A camera head is turned through a small worm drive that must hold its angle without power. If the head is knocked, the wheel has to slip on its hub before its teeth break. Distances are in mm from the hub's flange.
- Worm: stainless steel, module 0.8, one start, right-handed, pitch diameter 11.2. Its axis lies 25.65 from the wheel's and 3.5 from the flange.
- Ratio 50:1. The mesh is set by moving the worm.
- Hub: seat 23.96 across and 5 long; flange 30 across.
- A disc spring, 31.5 across, presses the wheel on to the flange with 600 N. The wheel must be wider than the seat, but no wider than 11.
- Slip torque: about 1.6 N m.
- Greased, inside a sealed housing.
- 200 a year.

Phosphor bronze runs well against a stainless worm, and it also makes a steady friction face where the wheel slips on its hub. The blank is turned and bored from bar, then hobbed with 50 teeth.

The teeth are plain helical ones, not throated. Such a wheel need not be centred exactly on the worm, which suits a mesh that is set by hand.

It is 7 mm wide. That puts its middle on the worm's axis, 3.5 mm from the flange, and leaves it 2 mm proud of the hub's seat, so the spring presses on the wheel and not on the hub. At the slip torque the teeth carry 1600 / 20 = 80 N. With a form factor of 0.4 the bending stress is 80 / (7 × 0.8 × 0.4) = 36 MPa, which bronze takes easily.

The 24 mm bore leaves a solid rim 7 mm deep under the teeth. Both sides are flat, one for the flange and one for the spring.

The part in build123d (millimetres):

```python
"""Fine worm wheel about z. The hub's flange lies at z = 8.5, under the wheel, and the spring on top of it."""

import math
from build123d import *

FINE_M = 0.8
FINE_TEETH = 50
FINE_WORM_D = 11.2
FINE_WHEEL_W = 7
MESH_Z = 12
HUB_SEAT = 24
BACKLASH = 0.08
FINE_BACKLASH = 0.02
DOWN = (Align.CENTER, Align.CENTER, Align.MAX)


def sin(a):
    return math.sin(math.radians(a))


def cos(a):
    return math.cos(math.radians(a))


def lead_angle(module, worm_d):
    return math.degrees(math.asin(module / worm_d))


def pitch_radius(module, teeth, worm_d):
    return module * teeth / 2 / cos(lead_angle(module, worm_d))


WHEEL_FACES = [MESH_Z + s * FINE_WHEEL_W / 2 for s in (-1, 1)]


def bosses(places, d, depth):
    with Locations(*places):
        Cylinder(d / 2, depth, align=DOWN)


def spin(points, mode=Mode.ADD):
    """Revolves a half section of (radius, z) about z."""
    with BuildSketch(Plane.XZ) as half:
        Polygon(*points, align=None)
    revolve(half.sketch, Axis.Z, mode=mode)


def steps(z, sections, bevel, inside=False):
    """The half section of a shaft or bore: (diameter, the z at which it ends) from z on, with its outer corners chamfered."""
    way, points = (1 if inside else -1), [(0, z)]
    for k, (d, end) in enumerate(sections):
        r = d / 2
        cuts = [min(bevel, abs(d - sections[n][0]) / 4) * ((sections[n][0] > d) == inside) if 0 <= n < len(sections) else bevel for n in (k - 1, k + 1)]
        points += [(r + way * cuts[0], z), (r, z + cuts[0])] if cuts[0] else [(r, z)]
        points += [(r, end - cuts[1]), (r + way * cuts[1], end)] if cuts[1] else [(r, end)]
        z = end
    return points + [(0, z)]


def bored(z, sections, bevel=0.4):
    spin(steps(z, sections, bevel, True), Mode.SUBTRACT)


def flank(module, pitch_r, helix=0, backlash=BACKLASH):
    """(radius, half the tooth's angle) of an involute at its root, pitch circle and tip."""
    pressure = math.atan(math.tan(math.radians(20)) / cos(helix))
    half = (math.pi * module / cos(helix) / 2 - backlash * module) / 2 / pitch_r + math.tan(pressure) - pressure
    rolls = [(r, math.acos(min(1, pitch_r * math.cos(pressure) / r))) for r in (pitch_r - 1.25 * module, pitch_r, pitch_r + module)]
    return [(r, math.degrees(half - math.tan(roll) + roll)) for r, roll in rolls]


def tooth_outline(rise, back):
    """A tooth or a gap that is symmetric about x, from three points of one flank."""
    fall = [(x, -y) for x, y in rise[::-1]]
    with BuildSketch() as tooth:
        with BuildLine():
            ThreePointArc(*rise)
            Line(rise[2], fall[0])
            ThreePointArc(*fall)
            Polyline(fall[2], back, rise[0])
        make_face()
    return tooth.sketch


def helical_teeth(module, teeth, worm_d, z, width, blank):
    """A toothed disc about z, with a tooth on +x in its middle plane; or its blank."""
    helix, r = lead_angle(module, worm_d), pitch_radius(module, teeth, worm_d)
    if blank:
        return bosses([Pos(0, 0, z + width / 2)], 2 * (r + module), width)
    twist, rise = math.degrees(width / 2 * math.tan(math.radians(helix)) / r), [(q * cos(a), -q * sin(a)) for q, a in flank(module, r, helix, FINE_BACKLASH)]
    with BuildSketch() as section:
        Circle(r - 1.25 * module)
        with PolarLocations(0, teeth):
            add(tooth_outline(rise, (r - 2 * module, 0)))
    add(Solid.extrude_linear_with_rotation(Pos(0, 0, z - width / 2) * Rot(0, 0, -twist) * section.face(), (0, 0, z), (0, 0, width), 2 * twist))


blank = False

with BuildPart() as wheel:
    helical_teeth(FINE_M, FINE_TEETH, FINE_WORM_D, MESH_Z, FINE_WHEEL_W, blank)
    bored(WHEEL_FACES[0], [(HUB_SEAT, WHEEL_FACES[1])])

result = wheel.part
```
